A centrifuge's shaft comes up through the floor of its bowl. This fixed collar keeps spilled liquid out of that opening. Heights in mm from the bowl's floor, radii from the shaft's axis.

- Floor: ABS, 2.2 thick, flat to about radius 30, with a hole of radius 13.6.
- The rotor turns above it at 4000 rpm: its underside is at height 15, and a central socket of radius 8.8 reaches down to height 3.3.
- Keep 3 clear of the rotor, which floats on rubber.
- Under the floor, screw heads lie from depth 3.6, out to radius 11.3.
- What still gets down the shaft must drip free, and not creep along the floor's underside.
- No seam that liquid can pass; wiped with water and ethanol.
- A hand may press the rotor down on it with 40 N.
- 20,000 a year.

The rotor's socket has to dip into the cover, so the cover is a chimney: 12 mm high, with a bore of radius 12. That leaves 3 mm under the rotor and a little over 3 round the socket. Liquid in the bowl would have to rise 12 mm to get in.

It is moulded in ABS, the floor's own plastic, so it can be cemented all round. The flange spreads to radius 30 and sweeps up to the neck in a wide curve that a cloth can follow.

The bore runs on as a spigot of radius 13.5, which centres the cover in the floor's hole. It ends 2.7 below the floor's top, 0.5 past its underside, and that edge sheds the drips.

The cover is hollow behind the neck, with a 1.8 mm roof, so the walls stay thin. It has no undercut, and two plates make it.

CAD program (build123d, mm):

```python
"""Motor cover."""

from functools import cache
from build123d import *

wall = 2.2
cover_r = 30
cover_neck_r, cover_h, cover_hole_r, spigot_r, spigot_h = 17, 12, 12, 13.5, wall + 0.5


def outline(*points):
    """A polygon; a third number rounds that corner."""
    with BuildSketch() as sketch:
        Polygon(*[p[:2] for p in points], align=None)
        for x, y, radius in (p for p in points if len(p) > 2 and p[2]):
            fillet(sketch.vertices().sort_by_distance((x, y, 0))[0], radius)
    return sketch.sketch


def turned(*points):
    """A solid of revolution about z from (radius, height) points."""
    with BuildPart() as part:
        with BuildSketch(Plane.XZ):
            add(outline(*points))
        revolve(axis=Axis.Z)
    return part.part


@cache
def make_cover():  # cemented all round; its spigot passes through the bowl's floor and ends as a drip edge
    roof = cover_h - 1.8
    return turned((cover_r, 0), (cover_r - 0.1, 1.5, 0.6), (cover_neck_r + 2.2, 4.5, 9), (cover_neck_r, cover_h, 1.2), (cover_hole_r + 0.2, cover_h, 0.6),
                  (cover_hole_r, -spigot_h), (spigot_r, -spigot_h), (spigot_r + 0.2, roof, 0.5), (cover_neck_r - 1.4, roof, 0.5), (cover_neck_r + 0.6, 3, 9), (cover_r - 4.6, 0.9), (cover_r - 4.5, 0))


result = make_cover()
```
